Inside a robot's wrist a 400 W servo motor bends the hand through a toothed belt. This is the pulley on the motor.

Distances are from the motor's mounting face along its shaft:

- Shaft 14 mm in diameter from a shoulder at 5 mm to the tip at 30 mm, with a 5 mm key and an M5 thread in its end.
- HTD 5M belt, 9 mm wide, running from 19 to 28 mm. The driven pulley has 30 teeth; this one must turn 1.25 times as fast.
- The driven pulley has a flange only on the side away from the motor.
- The endless belt is laid on from that side.
- The cover's inside is at 37 mm.
- Peak torque 3.8 N m, reversing constantly, up to 3,700 rpm. No play on the shaft.
- One per robot, 400 a year.

A ratio of 1.25 against 30 teeth gives 24. The one flange, 43 mm in diameter, goes on the motor's side, from 16 to 18 mm. Together with the driven pulley's outer flange it holds the belt from both sides, yet this pulley's outer side stays open for laying the belt on.

Play is the risk with constant reversing. So a 24 mm hub reaches back to the shaft's shoulder, and the pulley ends 0.5 mm beyond the shaft. An end washer and M5 screw clamp it tight. An M3 set screw in the floor of a groove also presses on the key; a 6 mm one ends 1.3 mm below that floor, clear of the belt.

The key sees 3.8 / 0.007 = 540 N, about 17 MPa, which aluminium takes easily. I turn the blank from 6061-T6, mill the grooves, broach the keyway and anodise it against belt wear.

The part in build123d (millimetres):

```python
"""Motor pulley. z = 0 is the flange's face toward the motor, 16 mm from the motor's mounting face; z runs along the shaft toward its tip."""

import math
from typing import NamedTuple
from build123d import *

X, Y, Z = Vector(1, 0, 0), Vector(0, 1, 0), Vector(0, 0, 1)
UPRIGHT = Plane.XY
LEAD = 0.5
PITCH = {3: 0.5, 4: 0.7, 5: 0.8, 6: 1, 8: 1.25, 10: 1.5, 12: 1.75, 14: 2, 16: 2}
TAP_DRILL = {3: 2.5, 4: 3.3, 5: 4.2, 6: 5, 8: 6.8, 10: 8.5, 12: 10.2, 14: 12, 16: 14}
POINT = 0.3  # height of a 118 degree drill point, in diameters


class Bore(NamedTuple):
    """A machined round seat or face, from its mouth to its floor along the frame's z; cored: what is open before."""
    name: str
    frame: Plane
    d: float
    mouth: float
    floor: float
    cored: float = 0
    lead: float = 0


class Flat(NamedTuple):
    """A machined oblong face or pocket, centred on the frame; fit: its walls get a finishing pass."""
    name: str
    frame: Plane
    w: float
    h: float
    mouth: float
    floor: float
    r: float = 10
    fit: bool = False


class Holes(NamedTuple):
    """Like holes from mouth to floor along the frame's z: "drill", "flat" (a counterbore), "ream" or "tap"; passage: drilled on so far."""
    name: str
    frame: Plane
    spots: list
    kind: str
    d: float
    mouth: float
    floor: float
    fine: float = 0
    passage: float = 0

    @property
    def pitch(self):
        return self.fine or PITCH[self.d]

    @property
    def drill(self):
        return {"tap": self.d - self.fine if self.fine else TAP_DRILL.get(self.d), "ream": self.d - 0.2}.get(self.kind, self.d)

    @property
    def drilled(self):
        return abs(self.floor - self.mouth) + self.passage + (2.5 * self.pitch if self.kind == "tap" else 1 if self.kind == "ream" else 0)


class Turned(NamedTuple):
    """A round piece: steps (diameter, from z, to z) of its outside and of its bore; cone: (z, rise, length) of the lead-in for a lip seal."""
    outside: list
    inside: list = []
    cone: tuple = ()


def polar(r, angle):
    return r * math.cos(math.radians(angle)), r * math.sin(math.radians(angle))


def circle(d, count, start=0):
    return [polar(d / 2, start + 360 * k / count) for k in range(count)]


def grid(w, h, x=0, y=0):
    return [(x + i * w / 2, y + j * h / 2) for i, j in ((1, 1), (-1, 1), (-1, -1), (1, -1))]


def moved_to(frame, x, y):
    return Plane(frame.from_local_coords((x, y, 0)), frame.x_dir, frame.z_dir)


def outline(corners):
    """A face through corners (u, v) or (u, v, radius)."""
    face = Face(Wire.make_polygon([Vector(*c[:2]) for c in corners]))
    for corner in (c for c in corners if len(c) > 2):
        face = face.fillet_2d(corner[2], [face.vertices().sort_by_distance(corner[:2])[0]])
    return face if face.normal_at().Z > 0 else -face


def oblong(w, h, r, x=0, y=0):
    return outline([(*c, r) for c in grid(w, h, x, y)])


def spun(corners, frame=UPRIGHT):
    """The solid that corners (r, z) sweep round the frame's z."""
    return Solid.revolve(Plane(frame.origin, frame.x_dir, -frame.y_dir) * outline(corners), 360, Axis(frame.origin, frame.z_dir))


def slab(face, start, end, frame=UPRIGHT):
    return Solid.extrude(frame.offset(start) * face, frame.z_dir * (end - start))


def steps(rows, way, lead=LEAD, cone=()):
    """Corners (r, z) along the steps of an outside (way 1) or a bore (way -1), each standing edge broken."""
    out = []
    for k, (d, start, end) in enumerate(rows):
        first, last = (not 0 <= n < len(rows) or way * (d - rows[n][0]) > 2.5 * lead for n in (k - 1, k + 1))
        (rise, run), (fall, run_out) = (cone[1:] if cone and cone[0] == z else (lead, lead) for z in (start, end))
        out += [(d / 2 - way * rise, start), (d / 2, start + run)] if first and lead else [(d / 2, start)]
        out += [(d / 2, end - run_out), (d / 2 - way * fall, end)] if last and lead else [(d / 2, end)]
    return out


def turn(piece, lead=LEAD):
    """Revolves a round piece into the part being built."""
    outer = steps(piece.outside, 1, lead, piece.cone)
    inner = steps(piece.inside, -1, lead) or [(0, outer[0][1]), (0, outer[-1][1])]
    revolve(Plane.XZ * outline(outer + inner[::-1]), Axis.Z)


def machine(*features):
    """Cuts seats, faces and holes from the part being built."""
    for f in features:
        way = math.copysign(1, f.mouth - f.floor)
        if isinstance(f, Flat):
            tools = [slab(oblong(f.w, f.h, f.r), f.floor, f.mouth, f.frame)]
        elif isinstance(f, Bore):
            mouth = [(f.d / 2, f.mouth - way * f.lead), (f.d / 2 + f.lead, f.mouth)] if f.lead else [(f.d / 2, f.mouth)]
            tools = [spun([(0, f.floor), (f.d / 2, f.floor), *mouth, (0, f.mouth)], f.frame)]
        else:
            end = f.mouth - way * f.drilled
            foot = [(f.drill / 2, f.floor), (f.drill / 2, end)] if f.kind in ("tap", "ream") else []
            corners = [(0, f.mouth), (f.d / 2, f.mouth), (f.d / 2, f.floor), *foot, (0, end - way * POINT * f.drill * (f.kind != "flat"))]
            tools = [spun(corners, moved_to(f.frame, *spot)) for spot in f.spots]
        add(tools, mode=Mode.SUBTRACT)


class Motor(NamedTuple):
    size: int
    pilot: int
    pilot_length: int
    bolt_circle: int
    m: int
    flange: int
    shaft: int
    collar: int
    tip: int
    key: int
    end_m: int
    stator: int
    brake: int
    encoder: int

    @property
    def spots(self):
        return circle(self.bolt_circle, 4, 45)


MOTOR_400W = Motor(size=60, pilot=50, pilot_length=3, bolt_circle=70, m=5, flange=7, shaft=14, collar=5, tip=30, key=5, end_m=5, stator=68, brake=28, encoder=22)
KEYWAY_DEPTH = {6: 2.8, 5: 2.3}  # DIN 6885
J5_SEAT = -78
BELT_PITCH = 5
MOTOR_TEETH = 24
PULLEY_END, PULLEY_LENGTH, PULLEY_FLANGE = -108.5, 14.5, 2
PULLEY_START = PULLEY_END + PULLEY_LENGTH
PULLEY_HUB = (24, PULLEY_START - J5_SEAT + MOTOR_400W.collar, 0)  # from the motor's shoulder to the flange of its pulley


def keyway_top(motor):
    return motor.shaft / 2 + KEYWAY_DEPTH[motor.key]


def cut_keyway(motor, start, end):
    add(slab(outline(grid(keyway_top(motor), motor.key + 0.02, keyway_top(motor) / 2)), start, end), mode=Mode.SUBTRACT)


GROOVE_R, GROOVE_DEPTH, GROOVE_FLANK, GROOVE_TIP = 1.6, 2.2, 6, 0.5  # the HTD 5M groove: floor radius, depth, flank angle, tip radius
SET_SCREW = 3


def pulley_d(teeth):
    return teeth * BELT_PITCH / math.pi - 1.14


def pulley_blank(teeth):
    rows = [PULLEY_HUB] * (teeth == MOTOR_TEETH) + [(round(pulley_d(teeth)) + 6, 0, PULLEY_FLANGE), (pulley_d(teeth), PULLEY_FLANGE, PULLEY_LENGTH)]
    return Turned(rows, [(MOTOR_400W.shaft, rows[0][1], PULLEY_LENGTH)])


def groove_line(teeth, by=0):
    """One groove, on +x, from rim to rim; by: so far off the metal."""
    rim, flank = pulley_d(teeth) / 2, Vector(*polar(1, GROOVE_FLANK))
    middle, wall = Vector(rim - GROOVE_DEPTH + GROOVE_R, 0), Z.cross(flank)
    foot = middle + wall * (GROOVE_R + GROOVE_TIP)
    tip = foot + flank * (math.sqrt(foot.dot(flank) ** 2 - foot.length ** 2 + (rim - GROOVE_TIP) ** 2) - foot.dot(flank))
    out, r = tip.normalized(), GROOVE_TIP + by
    half = [tip + out * r, tip + (out - wall).normalized() * r, tip - wall * r, middle + wall * (GROOVE_R - by)]
    a, b = half, [Vector(v.X, -v.Y) for v in half[::-1]]
    return [Edge.make_three_point_arc(*a[:3]), Edge.make_line(*a[2:]), Edge.make_three_point_arc(a[3], middle - X * (GROOVE_R - by), b[0]), Edge.make_line(*b[:2]), Edge.make_three_point_arc(*b[1:])]


def pulley_screw(teeth):
    return Holes("set screw", Plane((0, 0, 8), Y, X), [(0, 0)], "tap", SET_SCREW, pulley_d(teeth) / 2 - 1, MOTOR_400W.shaft / 2 + 1)


teeth = MOTOR_TEETH

with BuildPart() as p:
    turn(pulley_blank(teeth), 0.3)
    line = groove_line(teeth)
    a, b = line[0] @ 0, line[-1] @ 1
    gap = Face(Wire([*line, *Wire.make_polygon([b, b * 1.1, a * 1.1, a], close=False).edges()]))
    with BuildSketch(Plane.XY.offset(PULLEY_FLANGE)):
        with PolarLocations(0, teeth):
            add(gap)
    extrude(amount=PULLEY_LENGTH, mode=Mode.SUBTRACT)
    cut_keyway(MOTOR_400W, *pulley_blank(teeth).inside[0][1:])
    machine(pulley_screw(teeth))

result = p.part
```
